A toy gun lies in two saddles on an arcade machine, sloping by 7 degrees along its length, and this upright holds up the saddle nearer the muzzle. It is welded on the middle of a 60 mm square foot, which has an 8 mm hole through its centre and whose M5 screws with 9.5 mm heads sit on a 44 mm square and are driven from above, and under the saddle's floor, which is 30 mm long, slopes by the same 7 degrees and lies 153.9 mm above the foot at the post's axis. Players lean on the saddle with up to 250 N sideways, 70 mm above the post's top; 120 machines are built a year, for indoor halls.

Square tube suits both ends: its flat sides line up with foot and saddle, and it needs only two saw cuts. The lower cut is square and the upper is at 7 degrees, so the saddle sits on the slope without a wedge or a packing piece. The height is 153.9 mm at the axis.

A 30 mm section supports the saddle over its full length and still leaves 2.2 mm between its sides and the line of the screw heads. The lean gives 250 x (154 + 70) = 56 Nm at the foot. On a 30 x 30 x 1.5 mm tube, with a section modulus of about 1,460 mm³, that is 38 MPa against 235 MPa for S235. The thin wall is therefore ample.

After welding, the post is powder coated together with its foot and saddle. The two close the tube's ends, so the 8 mm hole in the foot drains it after washing and lets its air out in the oven.

The part in OpenSCAD (millimetres):

```openscad
// Front post.

$fn = 96;

PLATE = 4;
SHELF_Z = 412;
POST = 30;
POST_WALL = 1.5;
POST_Y = [92, -180];
REST_T = 10;
GUN_Y = -34;
GUN_Z = 637;
GUN_TILT = 7;
RAIL_BOTTOM = -68;

module rounded_rect(w, h, r) {
    offset(r = r)
        square([w - 2 * r, h - 2 * r], center = true);
}

module ring(w, h, r, wide, high) {
    linear_extrude(height = high)
        difference() {
            rounded_rect(w, h, r);
            rounded_rect(w - 2 * wide, h - 2 * wide, r - wide);
        }
}

module tube(size, wall, length) {
    ring(size, size, 2 * wall, wall, length);
}

// From the foot to the saddle, at the post's axis.
function post_height(y, underside) =
    GUN_Z + (y - GUN_Y) * tan(GUN_TILT)
    + (underside - REST_T - PLATE) / cos(GUN_TILT) - SHELF_Z - PLATE;

FRONT_POST_H = post_height(POST_Y[0], RAIL_BOTTOM);
height = FRONT_POST_H;

module above() {
    translate([0, 0, height])
        rotate([GUN_TILT, 0, 0])
            linear_extrude(height = 2 * POST)
                square(3 * POST, center = true);
}

difference() {
    tube(POST, POST_WALL, height + POST);
    above();
}
```
